Four of these hold the landing legs of a 5.5 kg drone to its arms, 240 a year in all. The arm is a level tube, 10 mm wide and 20 high, that leaves the body's 17 mm wide root; take the arm's centreline at the root's end face as datum. The leg is a 10 mm square tube leaning outward 27.5 degrees from vertical. Its axis crosses the arm's underside 5.9 mm out from the datum, and its top end stops 6.8 mm below that underside. A cap above the arm has its lower face 2 mm below the centreline, and two holes for M3 bolts 7 mm out and 10.1 mm to either side. In a hard landing the foot pushes up with 450 N, 90 mm out from the datum. Expect rain and grit.

The foot's push tries to prise this jaw off the arm, so the bolts set the shape. The jaw runs 16 mm outward past them, and its outer edge is the fulcrum: 450 x 66.5 / 16 = 1,870 N, or 935 N a bolt, where an M3 in A2-70 yields at about 2,260 N. A jaw that ended 8.5 mm past them would double the pull.

It is milled from 7075-T6 bar, first along the leg and then with the jaw level. The ears are tapped M3 through 7.4 mm, so there are no nuts. The top face stops 0.6 mm short of the cap, which lets the bolts squeeze the arm.

The leg is bonded 19 mm deep in a 10.2 mm square socket. A cutter cannot leave sharp corners there, so four drilled 3 mm reliefs take the tube's edges.

The model, in build123d:

```python
"""Leg clamp. The lower jaw, with the leg's socket. Its origin lies on the floor, under the two bolts."""

import math
from build123d import *

ARM_Z = 163
FIT = 0.2
MILL_FIT, MILL_R = 0.2, 2.6  # play of a tube in a milled seat, and a milled inside corner
CLAMP_GAP = 0.6  # left between two jaws, so that their bolts squeeze the arm
LEAD_IN = 0.5
ARM_W = 10
ARM_H = 20
LEG_W, LEG_LENGTH, LEG_LEAN = 10, 140, 27.5
LEG_R = 211.5  # where the leg's axis meets the floor
LEG_FOOT_Z = 22
BAND_Z0 = 151
ROOT_W = 17
ROOT_END = 126
CLAMP_FROM = ROOT_END + FIT
CLAMP_END = 149
CLAMP_Z = 161
EAR_R = 133
EAR_T = 10.1
EAR_Z0 = 153
EAR = (10, 5, 13.4)  # width at the root and at the tip, and how far out the tip stands
SOCKET_DEEP, SOCKET_Z = 15, 129
SOCKET_L = LEG_LENGTH - (SOCKET_Z - LEG_FOOT_Z) / math.cos(math.radians(LEG_LEAN))
SOCKET_RELIEF, RELIEF_D = 8.4, 3  # four drilled corners take the square tube's
FAR = 400


def square(side):
    return [(sx * side / 2, sy * side / 2) for sx in (1, -1) for sy in (1, -1)]


def rib(size, base):
    """Corners of a bolt rib that stands out along +y from a face at base."""
    root, tip, out = size
    return [(-root / 2, base - 3), (root / 2, base - 3), (root / 2, base), (tip / 2, out), (-tip / 2, out), (-root / 2, base)]


def leg_plane(x, z):
    """Square to the leg at height z, for a piece whose origin lies x along the arm."""
    lean = math.radians(LEG_LEAN)
    return Plane((LEG_R - z * math.tan(lean) - x, 0, z), (math.cos(lean), 0, math.sin(lean)), (-math.sin(lean), 0, math.cos(lean)))


def jaw_plan(end):
    """A jaw of the leg clamp from above, about its two bolts."""
    with BuildSketch() as plan:
        with Locations((CLAMP_FROM - EAR_R, 0)):
            Rectangle(end - CLAMP_FROM, ROOT_W, align=(Align.MIN, Align.CENTER))
        with PolarLocations(0, 2):
            Polygon(*rib(EAR, ROOT_W / 2), align=None)
        fillet(plan.vertices().filter_by(lambda v: math.isclose(abs(v.X), EAR[0] / 2)), MILL_R)
    return plan.sketch


SOCKET_MOUTH = leg_plane(EAR_R, SOCKET_Z)
NOSE_FROM, EARS_FROM = (SOCKET_MOUTH.to_local_coords(Vector(x, 0, z)).Z for x, z in ((CLAMP_END - EAR_R, BAND_Z0), (0, EAR_Z0)))
JAW_DEEP = 13

top, socket = CLAMP_Z - CLAMP_GAP, LEG_W + MILL_FIT
with BuildPart() as clamp:
    for start, length, w in ((0, SOCKET_DEEP, ROOT_W), (NOSE_FROM, 2 * SOCKET_DEEP, ROOT_W), (EARS_FROM, 2 * SOCKET_DEEP, 2 * ROOT_W)):
        with BuildSketch(SOCKET_MOUTH.offset(start)):
            with Locations((-SOCKET_DEEP / 2, 0)):
                Rectangle(length, w, align=(Align.MIN, Align.CENTER))
        extrude(amount=3 * ARM_H - start)
    split(bisect_by=Plane.XY.offset(top), keep=Keep.BOTTOM)
    with BuildSketch(Plane.XY.offset(top)):
        Rectangle(FAR, FAR)
        add(jaw_plan(CLAMP_END), mode=Mode.SUBTRACT)
    extrude(amount=-JAW_DEEP, mode=Mode.SUBTRACT)
    with Locations((0, 0, ARM_Z)):
        Box(ROOT_END, ARM_W + MILL_FIT, ARM_H, mode=Mode.SUBTRACT)
    with BuildSketch(SOCKET_MOUTH):
        Rectangle(socket, socket)
        with Locations(*square(SOCKET_RELIEF)):
            Circle(RELIEF_D / 2)
    extrude(amount=SOCKET_L, mode=Mode.SUBTRACT)
    with BuildSketch(SOCKET_MOUTH):
        RectangleRounded(socket + 2 * LEAD_IN, socket + 2 * LEAD_IN, 1 + LEAD_IN)
    extrude(amount=LEAD_IN, taper=45, mode=Mode.SUBTRACT)
    with Locations((0, EAR_T, top), (0, -EAR_T, top)):
        Hole(1.5)

result = clamp.part
```
